The power button of a small crawler needs a seat at the rear end of the sheet cover on its deck. Datum: the rear edge of the cover's roof, on the centreline; heights are from the deck.

- The roof is 1.5 mm thick with its underside at 37.5 mm. It has two M4 clearance holes 6 mm ahead of the edge, 22.5 mm to each side. The cover is 60 mm wide inside.
- The button's axis is vertical, 16 mm behind the edge, and its bezel sits at 45 mm. It has a 19 mm thread, a 22 mm bezel and a nut 22 mm across flats and 3 mm thick. It reaches 37 mm down.
- The nut can't be reached with a spanner once the button is in.
- A camera lead passes below, beside the button and about 15 to 26 mm to the right of the centreline, up to 12 mm high within 15 mm of the edge and up to 28 mm further back.
- Under the roof, cable plugs stand up to 23 mm high within 30 mm of the edge.
- The lifting handle comes to rest on the bezel; allow 50 N downward.
- Outdoor, wet use. 200 pieces a year.

The shape has to step under a roof, hold a nut and leave a passage below, and 200 a year don't repay a mould. I have it printed from PA12 powder, which takes these undercuts without tools.

A tongue 57 mm wide, 10 mm thick and 30 mm long reaches under the roof. Its underside is at 27.5 mm, 4.5 mm above the plugs. It carries two M4 inserts in holes 8 mm deep. When 50 N presses on the button, the tongue's far end bears up against the roof, and the two screws share 50 x 46 / 24 = 96 N. A shorter tongue would raise that.

The head is 31 mm long and 14 mm deep. Its top panel is 5 mm thick with a 19.4 mm hole. Below it a hexagonal pocket, 22.6 mm across flats, keeps the nut from turning while the button is screwed in from above.

Behind the roof's edge a 15 mm long block goes down to 16 mm above the deck. Further back the underside is at 31 mm, so the lead passes in both places.

The part in build123d (millimetres):

```python
"""Button holder. Top on z = 0; its tongue reaches under the housing's roof, at negative x."""

from build123d import *

INSERT_L = {3: 4, 4: 6}  # heat-set inserts
BOX_H = 105
BELLY = 64
DECK_Z = BELLY + BOX_H
SHEET_T = 1.5
HOUSING_X = -4.5
HOUSING_L = 168
HOUSING_H = 39
HOUSING_TOP_DX = 78
HOUSING_TOP_Y = 22.5
HOLDER_X = HOUSING_X + HOUSING_L / 2
HOLDER_L, HOLDER_W, HOLDER_TOP_Z, HOLDER_HEAD_H, HOLDER_BLOCK_L, HOLDER_H, HOLDER_CUT = 31, 59, 214, 14, 15, 29, 12
TONGUE_L, TONGUE_H, BUTTON_NUT_W, HOLDER_PANEL_T = 30, 10, 22, 5
BUTTON_X = 95.5
BUTTON_D = 19
DOWN = (Align.CENTER, Align.CENTER, Align.MAX)


def outline(points, plane=Plane.XZ):
    """A face through corners (u, v) or, rounded, (u, v, radius)."""
    with BuildSketch(plane) as face:
        Polygon(*[p[:2] for p in points], align=None)
        for u, v, radius in (p for p in points if len(p) == 3):
            fillet(face.vertices().sort_by_distance((u, v, 0))[0], radius)
    return face.sketch


TONGUE_Z = DECK_Z + HOUSING_H - SHEET_T

w, cut = HOLDER_W / 2, HOLDER_CUT
with BuildPart() as holder:
    plan = [(0, -w), (HOLDER_L - cut, -w, 8), (HOLDER_L, cut - w, 8), (HOLDER_L, w - cut, 8), (HOLDER_L - cut, w, 8), (0, w)]
    extrude(outline(plan, Plane.XY), amount=HOLDER_HEAD_H, dir=(0, 0, -1))
    fillet(holder.faces().sort_by(Axis.Z)[-1].edges(), 1.5)
    with Locations((HOLDER_BLOCK_L / 2, 0, -HOLDER_HEAD_H)):
        Box(HOLDER_BLOCK_L, HOLDER_W, HOLDER_H - HOLDER_HEAD_H, align=DOWN)
    with Locations((-TONGUE_L / 2, 0, TONGUE_Z - HOLDER_TOP_Z)):
        Box(TONGUE_L, HOLDER_W - 2, TONGUE_H, align=DOWN)
    chamfer(holder.edges().filter_by(Axis.X).filter_by_position(Axis.X, -TONGUE_L, -1).group_by(Axis.Z)[-1], 1)
    with Locations(*[(HOUSING_TOP_DX - HOUSING_L / 2, y, TONGUE_Z - HOLDER_TOP_Z) for y in (-HOUSING_TOP_Y, HOUSING_TOP_Y)]):
        Hole(2.5, INSERT_L[4] + 2)
    with Locations((BUTTON_X - HOLDER_X, 0)):
        Hole(BUTTON_D / 2 + 0.2)
    with BuildSketch(Plane.XY.offset(-HOLDER_PANEL_T)):  # holds the nut while the button is screwed in
        with Locations((BUTTON_X - HOLDER_X, 0)):
            RegularPolygon(BUTTON_NUT_W / 2 + 0.3, 6, major_radius=False, rotation=30)
    extrude(amount=-HOLDER_H, mode=Mode.SUBTRACT)

result = holder.part
```
